- Takes heat out of the air in a sample store held at 4 °C and passes it to a Peltier-cooled block: an estimated 22.5 W at most.
- Datum: the centre of the block's front face. The block is 44.45 mm wide and 88 mm high.
- Four M3 screws come through from behind at ±34.5 mm across and ±22 mm up, beside the block. Each pulls with 600 N, and their tips reach 5.2 mm past the datum face.
- An 80 mm fan stands 42.5 mm in front, on the same axis. It draws about 25 m³/h forward; air can come in from above and below.
- For service the part leaves backward through a hatch 85 x 103 mm with 4.2 mm corner radii.
- It runs near 0 °C, so water and some frost form on it. The water must drip off below.
- 300 a year.

With only a few degrees between air and metal, area matters most. Twenty-seven fins, 32 mm high and 100 mm long, give 27 x 2 x 32 x 100 = 173,000 mm² of flank. They stand upright, so water runs down them, and air enters at both ends and leaves at the tips into the fan. The gaps' ends open about 4,000 mm², so 25 m³/h enters at 1.7 m/s.

The fins are 0.6 mm thick at a pitch of 3 mm. Gaps 2.4 mm wide and 32 mm deep are hard on an extrusion die; skiving cuts such fins from flat 6063 aluminium bar without one.

At 78.6 x 100 mm the sink passes the hatch with 3.2 mm at each side and 1.5 mm above and below. Its depth of 41 mm stops 1.5 mm short of the fan.

The 9 mm base spreads the block's cold to the outer fins. Its screw holes end 1.5 mm before the fins, so no air leaks through. Two screws a side bend it over the block's edge: 1,200 N x 12.3 mm/1,350 mm³ = 11 MPa.

It is anodised except on the flat face, which stays bare for contact.

The model, in FreeCAD:

```python
"""Cold sink. The origin is the datum; the fins point along +Y to the fan, so FRONT here points back at the block."""

import FreeCAD as App
import Part
from FreeCAD import Vector

SIDES = (-1, 1)
PITCHES = {2.5: 0.45, 3: 0.5, 4: 0.7}
PELTIER_PITCH = 44
HOT_PITCH = 5.75
STACK_X = 6 * HOT_PITCH
STACK_THREAD = 6
COLD_L, COLD_BASE, COLD_FIN, COLD_FIN_H, COLD_FINS, COLD_PITCH = 100, 9, 0.6, 32, 27, 3
COLD_W = (COLD_FINS - 1) * COLD_PITCH + COLD_FIN
STACK_SCREWS = [(s * STACK_X, k * PELTIER_PITCH / 2) for s in SIDES for k in SIDES]
FRONT = Vector(0, -1, 0)


def drilled(shape, places, d, depth):
    return shape.cut([Part.makeCylinder(d / 2, depth, p, FRONT * -1) for p in places])


def tapped(shape, places, d, depth):
    """Blind threads, drilled three pitches deeper."""
    shape = drilled(shape, places, d, depth)
    return drilled(shape, places, d - PITCHES[d], depth + 3 * PITCHES[d])


base = Part.makeBox(COLD_W, COLD_BASE, COLD_L, Vector(-COLD_W / 2, 0, -COLD_L / 2))
fins = [
    Part.makeBox(COLD_FIN, COLD_FIN_H, COLD_L,
                 Vector(-COLD_W / 2 + i * COLD_PITCH, COLD_BASE, -COLD_L / 2))
    for i in range(COLD_FINS)
]
cold = base.multiFuse(fins).removeSplitter()
cold = tapped(cold, [Vector(x, 0, z) for x, z in STACK_SCREWS], 3, STACK_THREAD)

result = cold
Part.show(result)
```
